In our axis clamp, a piston squeezes a pack of thin friction discs. This ring is what they are squeezed against.

It lies on a flat seat in an iron casting, at the end of a 162 mm bore. Inside 142 mm the seat is open, because a wheel, 139 mm across its balls, has to pass through before the ring goes in. The discs touch each other only between 116 and 132 mm in diameter, and a 90 mm drum turns inside them. Thirteen M5 screws hold discs and ring to the seat, on a 152 circle at 22.5 degree steps from 45 to 315 degrees.

The piston pushes with up to 7 kN. The ring must stay flat, or the discs bear unevenly. It works in oil. The drum carries every other disc and is cut to length for a ring 6 mm thick; we need 600 a year, two per table.

The load lands 9 mm inside the edge of the seat, so the ring works as a short cantilever wherever screws hold its rim down. Taken that way, 7,000 N × 9 mm over a 446 mm edge is 141 Nmm per mm, and 6 mm of thickness keeps the stress to 24 MPa. The lip gives by about 0.001 mm, small enough for the discs. Over the quarter without screws the rim can lift, and only the ring's own stiffness holds it: under the same load it twists by about 0.0017 rad, which is 0.015 mm at the discs. They bear more lightly there, so the ring as drawn misses the need to stay flat, though the clamp's grip follows the whole force and stays the same. Screws can't go there, as the bore for the worm that drives the wheel leaves only about 3 mm of iron under them. Instead the ring must get a collar on its seat side, 8 mm high and from 116 to 141 mm in diameter, which drops into the seat's opening and clears wheel and worm. That raises the section's second moment of area from 410 to about 3,800 mm⁴ and cuts the twist to about 0.00036 rad, or 0.003 mm at the discs. The ring stays 6 mm thick between seat and discs, so the drum keeps its length.

C45 is as stiff as any other steel and needs no hardening, as the first disc is bolted against it and doesn't slide. It is turned, which gives two flat, parallel faces, then drilled with thirteen 5.5 mm holes.

The bore is 116 mm, to back the whole friction band and still clear the drum by 13 mm. Its edge on the disc side stays unchamfered, so no width is lost. Outside, 161.5 mm drops easily into the casting.

CAD program (FreeCAD, mm):

```python
"""Backing ring. It lies on the casting's seat at Z = -28 and bears the discs at Z = -34."""

from math import cos, radians, sin

import FreeCAD as App
import Part
from FreeCAD import Vector

CLEAR = {5: 5.5, 6: 6.6, 8: 9, 10: 11}
PACK_FRONT = -34
RING_SEAT = -28
PISTON_D = 162
DISC_BORE = 116
PACK_D = PISTON_D - 0.5


def polar(r, angle):
    return r * cos(radians(angle)), r * sin(radians(angle))


def circle_of(d, count, start=0):
    return [polar(d / 2, start + 360 * i / count) for i in range(count)]


PACK_SCREWS = circle_of(152, 16)[2:-1]


def section(*corners):
    """Half section of a turned piece; each corner is (diameter, z) or (diameter, z, chamfer)."""
    points = []
    for i, (d, z, *size) in enumerate(corners):
        corner = Vector(d / 2, 0, z)
        if size:
            for other in (corners[i - 1], corners[(i + 1) % len(corners)]):
                side = Vector(other[0] / 2, 0, other[1]) - corner
                points.append(corner + side.normalize() * size[0])
        else:
            points.append(corner)
    return Part.Face(Part.makePolygon(points + points[:1]))


def drill(shape, points, z, d, depth):
    holes = [Part.makeCylinder(d / 2, depth, Vector(x, y, z - depth)) for x, y in points]
    return shape.cut(holes)


backing = section(
    (DISC_BORE, PACK_FRONT), (PACK_D, PACK_FRONT, 0.5), (PACK_D, RING_SEAT, 0.5), (DISC_BORE, RING_SEAT, 0.5)
).revolve(Vector(0, 0, 0), Vector(0, 0, 1), 360)
backing = drill(backing, PACK_SCREWS, RING_SEAT, CLEAR[5], RING_SEAT - PACK_FRONT)

result = backing
Part.show(result)
```
